Design the clockwise propeller, seen from above, of a 128 g toy quadcopter. Each rotor must lift 32 g in hover for about 3.0 mN m at 5,100 rpm, and 50 g for 4.7 mN m near 6,500 rpm.

It drops onto a post and is held by one 1.4 × 5 mm screw from above. With the post's collar as zero height, the post is 11.7 mm tall and 3.6 mm across at the top, widening 0.6° a side. A flat 1.4 mm from the axis, from 6.9 mm up, takes the torque.

A motor cap beside the post reaches 5.7 mm high, and from 4 to 16 mm out from the axis. A guard rim stands 78 mm from the axis, and the next rotor's axis is 153 mm away. Blades will strike furniture. The anticlockwise propeller fits the same post, so owners must be able to tell the two apart; the pod below carries one raised pip for this hand. 200,000 a year.

Low power in hover asks for a large, slow disc, and furniture asks for a blade that bends and springs back. I mould it in PP with two blades, 136 mm across. That leaves 17 mm to the next disc and 10 mm to the guard.

The blade is widest, about 16.5 mm, at 28 mm radius. Its angle falls from about 25° at the root to about 6° near the tip, as the speed of the air over it rises. Thickness falls from about 1.5 mm at the hub to 0.9 mm. At full lift each blade carries 0.25 N, about 44 mm out from the hub's edge. There 11 N mm on a section modulus of about 1.1 mm³ gives roughly 10 MPa, about a third of what PP bears.

The hub is 16.6 mm tall because the blades' low trailing edges must pass over the motor cap; they clear it by nearly 2 mm. Its bore copies post and flat with 0.06 mm of play a side. A 1.2 mm floor takes the screw, sunk in the hub. One pip under each blade matches the pod's.

The part in CadQuery (millimetres):

```python
"""Propeller CW. The top of the post's collar, the brief's zero height, lies at z = 7.7 here."""

import math
import cadquery as cq

DRAFT, FINE_DRAFT = 1.0, 0.6  # degrees a side: in the well for the screw's head; in the bore for the post
PIPS = {"clockwise": 1, "anticlockwise": 2}  # pips under each blade and under its pod tell the hands apart
PIP_D = 1.2
PIP_H = 0.3
SMALL_CLEAR_D = 1.6
TUBE_END = 6.8
ADAPTER_D = 3.6
ADAPTER_TOP = 19.4
ADAPTER_FLAT = 1.4
ADAPTER_FLAT_Z = 14.6
COLLAR_T = 0.9
HUB_Z, HUB_TOP = TUBE_END + COLLAR_T, 24.5
HUB_STEM_D, HUB_D, HUB_TOP_D, HUB_BAND = 5.8, 6.8, 5.2, (17.3, 20.3)
HUB_FLOOR, HUB_MOUTH_D = 1.2, 3.0
HUB_GAP, HUB_PLAY = 0.2, 0.06  # over the adapter's collar, and round its post
BLADE_CAMBER, BLADE_TAIL, BLADE_BEVEL = 0.05, 0.3, 0.05  # camber over chord; the trailing edge, and the share of the chord that tapers to it
BLADE_WALL = 0.7  # as thin as PP fills, ahead of that taper
AEROFOIL = [(0, 0, 0), (0, 0, 0.75), (1 / 6, 2 / 3, 1.2), (1 / 2, 2, 1.1)]  # poles of a round-nosed section: shares of chord, camber and thickness
BLADE = [  # radius; leading edge across and high; trailing edge across and high; thickness, measured upright
    (2.4, 1.5, 19.7, -1.6, 18.2, 1.7), (5.5, 3.0, 20.1, -3.4, 17.1, 1.6), (10, 4.6, 20.6, -5.8, 16.0, 1.4), (15, 5.5, 21.0, -7.5, 15.4, 1.3),
    (21, 6.0, 21.3, -8.8, 15.4, 1.2), (28, 6.1, 21.4, -9.4, 15.9, 1.15), (36, 6.1, 21.4, -9.0, 17.0, 1.1), (44, 5.8, 21.3, -7.8, 18.1, 1.05),
    (52, 5.2, 21.2, -6.2, 19.2, 1.0), (59, 4.5, 21.1, -4.7, 19.9, 1.0), (64, 3.6, 21.1, -3.6, 20.3, 0.95), (66.8, 2.3, 21.0, -2.9, 20.5, 0.95),
    (68, 0.6, 20.9, -2.0, 20.6, 0.9)]


def pin(at, d, root, end, draft=DRAFT):
    """A boss or cored hole that is d across at its end, and grows toward its root."""
    height = abs(end - root)
    root_r = d / 2 + height * math.tan(math.radians(draft))
    return cq.Workplane(obj=cq.Solid.makeCone(root_r, d / 2, height, cq.Vector(*at, root), cq.Vector(0, 0, end - root)))


def adapter_post(play, top):
    """The round post with a flat that drives the propeller."""
    post = pin((0, 0), ADAPTER_D + 2 * play, HUB_Z, top, FINE_DRAFT)
    flat_y, flat_z = ADAPTER_FLAT + play, ADAPTER_FLAT_Z + 4 * play
    flat = (
        cq.Workplane("XY", origin=(0, 0.05, flat_z))
        .moveTo(0, (flat_y + 4) / 2)
        .rect(6, 4 - flat_y)
        .extrude(top + 1 - flat_z, taper=-FINE_DRAFT)
    )
    return post.cut(flat)


def blade_point(row, along, camber, height=0.0):
    """A point at that share of a section's chord, raised by a share of its camber and a height."""
    r, lead_y, lead_z, trail_y, trail_z, _ = row
    return cq.Vector(r, lead_y + (trail_y - lead_y) * along, lead_z + (trail_z - lead_z) * along + camber * BLADE_CAMBER * (lead_y - trail_y) + height)


def blade_section(row):
    poles = [(along, camber, share * row[-1] / 2) for along, camber, share in AEROFOIL] + [(1 - BLADE_BEVEL, 4 * BLADE_BEVEL, BLADE_WALL / 2)]
    back, face = (cq.Edge.makeBezier([blade_point(row, along, camber, side * half) for along, camber, half in poles]) for side in (1, -1))
    tail = [back.endPoint(), blade_point(row, 1, 0, BLADE_TAIL / 2), blade_point(row, 1, 0, -BLADE_TAIL / 2), face.endPoint()]
    return cq.Wire.assembleEdges([back, *(cq.Edge.makeLine(a, b) for a, b in zip(tail, tail[1:])), face])


def propeller_body(pips):
    """Of the anticlockwise hand, with so many pips under each blade."""
    foot, seat = HUB_Z + HUB_GAP, ADAPTER_TOP + HUB_FLOOR
    blade = cq.Workplane(obj=cq.Solid.makeLoft([blade_section(row) for row in BLADE]))
    for row in BLADE[2:2 + pips]:
        at = blade_point(row, 0.5, 1)
        blade = blade.union(pin((at.x, at.y), PIP_D, at.z, at.z - row[-1] / 2 - PIP_H, 10))

    hub = (
        cq.Workplane("XZ")
        .polyline([
            (0, foot), (HUB_STEM_D / 2 - 0.1, foot), (HUB_STEM_D / 2 + 0.05, HUB_BAND[0] - 2), (HUB_D / 2, HUB_BAND[0]), (HUB_D / 2, HUB_BAND[1]),
            (HUB_D / 2 - 0.25, HUB_BAND[1] + 1.8), (HUB_TOP_D / 2, HUB_TOP), (0, HUB_TOP)])
        .close()
        .revolve(360, (0, 0, 0), (0, 1, 0))
        .edges(">Z")
        .fillet(0.6)
    )
    return (
        hub.union(blade)
        .union(blade.rotate((0, 0, 0), (0, 0, 1), 180))
        .cut(adapter_post(HUB_PLAY, ADAPTER_TOP))
        .cut(pin((0, 0), HUB_MOUTH_D, HUB_TOP, seat))
        .cut(cq.Workplane(obj=cq.Solid.makeCone(ADAPTER_D / 2 + 0.4, ADAPTER_D / 2, 0.5, cq.Vector(0, 0, foot))))
        .cut(cq.Workplane("XY").circle(SMALL_CLEAR_D / 2).extrude(HUB_TOP))
    )


result = propeller_body(PIPS["clockwise"]).mirror("YZ")
```
